- Job: close the top of a slot in which a brass slider runs, and guide the slider sideways. The slot belongs to a laboratory lift stage.
- Datum: the tops of two posts, z = 0, with x along the slot. The posts cover x = -17.5 to -10.5 and x = 52.6 to 60, and are 28 mm wide.
- Tapped M3 holes in the posts, 6 mm deep: x = -13.5, y = ±8, and x = 56, y = ±5.5.
- The slider is 12 mm long. Two cheeks on it, 24.1 mm apart, reach up past z = 0 and must be guided with about 0.1 mm of play in all.
- A cross web of the lift's links comes down to z = 3.4 over the slot.
- The slider can tip and press up with about 60 N, 12.5 mm from the nearer post.
- Dry indoor use, greased. 800 a year, two in each stage.

Only 3.4 mm is free above the posts, so the strap is a flat bar 3 mm thick and its screws must not stand proud. The four holes are countersunk at 90° for M3 heads.

It is 24 mm wide, which leaves 0.1 mm between the slider's cheeks. Its length of 77.5 mm covers both posts to their outer ends.

The span between the posts is 63.1 mm. With 60 N at 12.5 mm from one post, the moment is 60 × 12.5 × 50.6 / 63.1 = 600 N mm. On a section modulus of 36 mm³ that is 17 MPa, so aluminium 6061-T6 is enough.

Underside and edges are running faces for brass. The strap is therefore milled from flat bar and hard anodised all over.

CAD program (CadQuery, mm):

```python
"""Guide strap."""

import cadquery as cq

CLEARANCE = {2.5: 2.7, 3: 3.4, 4: 4.5, 6: 6.6}
PLATE_LENGTH = 120
PLATE_END = PLATE_LENGTH / 2
TAIL_POST_X = (-17.5, -10.5)
STRAP_WIDTH = 24
STRAP_THICKNESS = 3
STRAP_SCREWS = [(x, s * y) for x, y in ((-13.5, 8), (56, 5.5)) for s in (-1, 1)]
COUNTERSINK_D = 6.72  # ISO 10642 M3

strap = (
    cq.Workplane("XY", origin=(TAIL_POST_X[0], 0, 0))
    .box(PLATE_END - TAIL_POST_X[0], STRAP_WIDTH, STRAP_THICKNESS, centered=(False, True, False))
    .faces(">Z")
    .workplane(origin=(0, 0, 0))
    .pushPoints(STRAP_SCREWS)
    .cskHole(CLEARANCE[3], COUNTERSINK_D, 90)
)

result = strap
```
